The pump handle of a hydraulic jack is pulled out after use, and this part receives it. Two plates, each 5 mm thick and 9 mm apart, carry the part from below; measured from the plunger's pivot, they meet it from 20 mm in front to 30 mm behind, and its axis runs 26 mm above the pivot. The handle is a 22 mm tube whose inner end has notches 5 mm wide and 7 deep, which drop over a 4 x 30 mm cross pin held in this part. A hand pushes with up to 430 N, 460 mm in front of the pivot. On one side, a stud's head on the jack's body is 16.8 mm from the part's axis. The plates are structural steel; output is 3,000 a year.

Stock tube of S355, 30 mm outside with a 3.5 mm wall, gives a 23 mm bore: 0.5 mm around the handle, so that it slides in by hand even when dirty. Outside, 1.8 mm remain to the stud's head. The steel welds readily to the plates.

The tube is 70 mm long, from 36 mm in front of the pivot to 34 behind. The cross pin's 4 mm hole goes through both walls 26 mm behind the pivot. With its notches down on the pin, the handle sits 67 mm deep. The hand's load then becomes 430 x (460 + 31) / 67 = 3.2 kN at the tube's mouth; a shorter socket would raise it.

The pin also stops the handle from turning. It is as long as the tube is wide, so its ends do not stick out towards the stud.

The tube is sawn square and drilled once across.

The part in FreeCAD (millimetres):

```python
"""Socket tube. The origin lies on its axis, 26 mm above the plunger's pivot; z runs along the axis to the rear."""

import FreeCAD as App
import Part
from FreeCAD import Vector

SOCKET_D = 30
SOCKET_T = 3.5
SOCKET_FRONT = 36
SOCKET_TAIL = 34
CROSS_PIN_D = 4
CROSS_PIN_Y = 26

length = SOCKET_FRONT + SOCKET_TAIL
front = Vector(0, 0, -SOCKET_FRONT)

outside = Part.makeCylinder(SOCKET_D / 2, length, front)
bore = Part.makeCylinder(SOCKET_D / 2 - SOCKET_T, length, front)
tube = outside.cut(bore)

cross_pin = Part.makeCylinder(
    CROSS_PIN_D / 2, 2 * SOCKET_D, Vector(-SOCKET_D, 0, CROSS_PIN_Y), Vector(1, 0, 0)
)

result = tube.cut(cross_pin)
Part.show(result)
```
